Track wheel for a 3 kg robot that is thrown and falls 5 m. The wheels are its only shock absorbers. Axial sizes run outward from the wheel's mid-plane.

- Absorb up to 72 J radially, within 20 mm of travel, counted from the tops of the belt's lugs, and with about 7 kN at the axle.
- Aluminium hub, to be held against turning and sliding: flange 26 mm across at -13 to -10; then 18 mm round to 4, with a 19 mm hexagon at -6.5 to 0.5.
- Belt: 38 mm wide, 3.8 mm thick with 6.5 mm lugs outside, 40.7 mm inner radius before stretching, to be stretched about 1 mm on the radius. Its teeth, 36 to a turn, are 3 mm high, 10 mm wide, 4.6 mm thick at the foot and 1.4 at the top.
- At some wheels a flipper's root turns on the outer side, within 35 mm radius, from 11.5 outward; its 22.6 mm boss reaches in to 5.6.
- Wet, gritty floors. 2000 a year.

72 J within 20 mm means a mean force of at least 3.6 kN, so to stay near 7 kN, about twice that, the force must rise steadily, without an early peak. Straight spokes would stand stiff and then buckle. I use nine curved ones, 6 mm thick, in a hard TPU. Between the hub ring at 13.5 mm radius and the rim at 35.7 mm they have 22 mm to fold into. But the spokes are 27 mm long and stand 9 mm apart at the hub ring, so they fold over one another. Together they fill 43% of that room, and even packed solid they let the rim come in by only about 13 mm. To use the full 20 mm of travel, the belt and its lugs, 10.3 mm together, would have to give the other 7 mm, which I can't count on. So it is open whether the wheel takes 72 J within 20 mm at about 7 kN: before the mould is cut, a sample with its belt on must take a blow of 72 J, with force and travel measured. If it fails, the number and thickness of the spokes must change.

The wheel is moulded over its hub: the hexagon stops it turning, and the TPU round the necks stops it sliding. It is 83.4 mm across, which stretches the belt by the 1 mm asked for, and 34 mm wide. The outer side is dished 9 mm deep for the flipper's root. A groove splits the rim's outer edge into two lips that can fold over that root.

Four slides form the 36 tooth pockets, nine each. In the outermost pockets one flank would hook on the slide, so it leans 1 degree past the pull.

CAD program (CadQuery, mm):

```python
"""Wheel."""

import math
import cadquery as cq

TRACK_X = 83
BELT_R = 44.5
BELT_T = 3.8
BELT_PRELOAD = 1  # on the radius: the belt is stretched 1.1 % over the wheels, which is 29 N a span against a pull of 21 N
BELT_IN = BELT_R - BELT_T
WHEEL_R, WHEEL_W, RIM_T = BELT_IN + BELT_PRELOAD, 34, 6
RIM_LIP, RIM_GROOVE, RIM_GROOVE_DEEP = 1.8, 2, 8
WHEEL_TEETH = 36
WHEEL_SLIDES = 4
TOOTH_H, TOOTH_W, TOOTH_FOOT, TOOTH_TOP, POCKET_PLAY = 3, 10, 4.6, 1.4, 0.3
SPOKES, SPOKE_T, SPOKE_ARC_R, SPOKE_OFFSET = 9, 6, 26, 24
HUB_X, HUB_L, HUB_AF, HUB_END_D, HUB_END_L, HUB_RING_R = 70, 17, 19, 18, 3.5, 13.5
HUB_FLANGE_T = 3
BOSS_D = 26


def outline(points):
    """A flat face through corners (x, y) or (x, y, radius)."""
    corners = [p[:2] for p in points]
    sketch = cq.Sketch().polygon(corners + corners[:1])
    for x, y, radius in (p for p in points if len(p) > 2):
        sketch = sketch.reset().vertices(cq.selectors.NearestToPointSelector((x, y, 0))).fillet(radius)
    return sketch.reset()


def turned(profile):
    """A round solid about z from its half section (radius, z)."""
    return cq.Workplane("XZ").placeSketch(outline(profile)).revolve(360, (0, 0, 0), (0, 1, 0))


def belt_tooth(play=0, off=0):
    """A tooth that points from the belt to the wheel's centre; with play, the pocket that takes it.
    Where a pocket lies so far off its mould slide's pull that one flank would hook, that flank leans 1 degree past the pull"""
    flank, deep = (TOOTH_FOOT - TOOTH_TOP) / 2 / TOOTH_H, TOOTH_H + play
    tip = TOOTH_FOOT / 2 - flank * deep + play / 2
    mouth = lambda s: s * (tip + (deep + 0.5) * max(flank, math.tan(math.radians(1 - s * off))))
    return (
        cq.Workplane("XY")
        .polyline([(0.5, mouth(-1)), (0.5, mouth(1)), (-deep, tip), (-deep, -tip)])
        .close()
        .extrude(TOOTH_W / 2 + play, both=True)
    )


def hex_piece(af, end_d, end_l, length):
    """A length of hexagon bar, turned round at both ends, so that what is moulded over it can neither turn nor slide."""
    bar = (
        cq.Workplane("XY", origin=(0, 0, end_l))
        .polygon(6, af / math.cos(math.radians(30)))
        .extrude(length - 2 * end_l)
    )
    return cq.Workplane("XY").circle(end_d / 2).extrude(length).union(bar)


def hub_body():
    """A hexagon between two necks holds the wheel. The flange, on the inner side, backs the wheel in a landing on the side."""
    neck = hex_piece(HUB_AF, HUB_END_D, HUB_END_L, HUB_L - HUB_FLANGE_T)
    return cq.Workplane("XY").circle(BOSS_D / 2).extrude(HUB_FLANGE_T).union(neck.translate((0, 0, HUB_FLANGE_T)))


HUB_Z = HUB_X - TRACK_X


def spoke_gap():
    """The opening between two spiral spokes, drafted both ways from mid-width."""
    r_in, r_out = HUB_RING_R, WHEEL_R - RIM_T
    r_mid = (r_in + r_out) / 2

    def angle(arc_r, r):
        """Where a spoke's side, an arc of radius arc_r, crosses the circle r about the wheel's axis."""
        return -math.acos((r**2 + SPOKE_OFFSET**2 - arc_r**2) / (2 * r * SPOKE_OFFSET))

    near = lambda r: angle(SPOKE_ARC_R - SPOKE_T / 2, r)
    far = lambda r: angle(SPOKE_ARC_R + SPOKE_T / 2, r) + 2 * math.pi / SPOKES
    polar = lambda r, a: (r * math.cos(a), r * math.sin(a))

    wire = (
        cq.Workplane("XY")
        .moveTo(*polar(r_in, near(r_in)))
        .threePointArc(polar(r_mid, near(r_mid)), polar(r_out, near(r_out)))
        .threePointArc(polar(r_out, (near(r_out) + far(r_out)) / 2), polar(r_out, far(r_out)))
        .threePointArc(polar(r_mid, far(r_mid)), polar(r_in, far(r_in)))
        .threePointArc(polar(r_in, (near(r_in) + far(r_in)) / 2), polar(r_in, near(r_in)))
        .close()
        .val()
    )
    plan = cq.Face.makeFromWires(wire)
    plan = plan.fillet2D(0.9, plan.Vertices())
    return cq.Workplane("XY").add(plan).extrude(WHEEL_W / 2, taper=-0.8).mirror("XY", union=True)


def wheel_blank():
    """The wheel without the room for its hub: a rim with tooth pockets on spiral springs, dished for the flipper's root."""
    half, inner = WHEEL_W / 2, WHEEL_R - RIM_T
    low, high = HUB_Z + HUB_FLANGE_T, HUB_Z + HUB_L - 0.5
    # A groove parts the rim's outer face into two lips, which fold over the flipper's root in a landing
    lip, floor = WHEEL_R - RIM_LIP, half - RIM_GROOVE_DEEP
    groove = [(lip, half), (lip - 0.15, floor, 0.6), (lip - RIM_GROOVE + 0.15, floor, 0.6), (lip - RIM_GROOVE, half)]
    wheel = turned([(0, low), (HUB_RING_R + 1, low), (inner - 6, -7), (inner + 0.5, -7), (WHEEL_R - 3, -9), (WHEEL_R - 2.8, -half, 0.8), (WHEEL_R, -half),
                    (WHEEL_R, half), *groove, (inner + 0.7, half, 0.8), (inner + 0.5, 8), (HUB_RING_R + 6, 8), (HUB_RING_R + 1, high), (0, high)])
    gap = spoke_gap()
    for k in range(SPOKES):
        wheel = wheel.cut(gap.rotate((0, 0, 0), (0, 0, 1), k * 360 / SPOKES))
    each_slide = WHEEL_TEETH // WHEEL_SLIDES
    for off in [(k - each_slide // 2) * 360 / WHEEL_TEETH for k in range(each_slide)]:
        pocket = belt_tooth(POCKET_PLAY, off).val()
        wheel = wheel.cut(
            cq.Workplane("XY")
            .polarArray(WHEEL_R, off, 360, WHEEL_SLIDES)
            .eachpoint(lambda loc: pocket.moved(loc))
        )
    return wheel


result = wheel_blank().cut(hub_body().translate((0, 0, HUB_Z)))
```
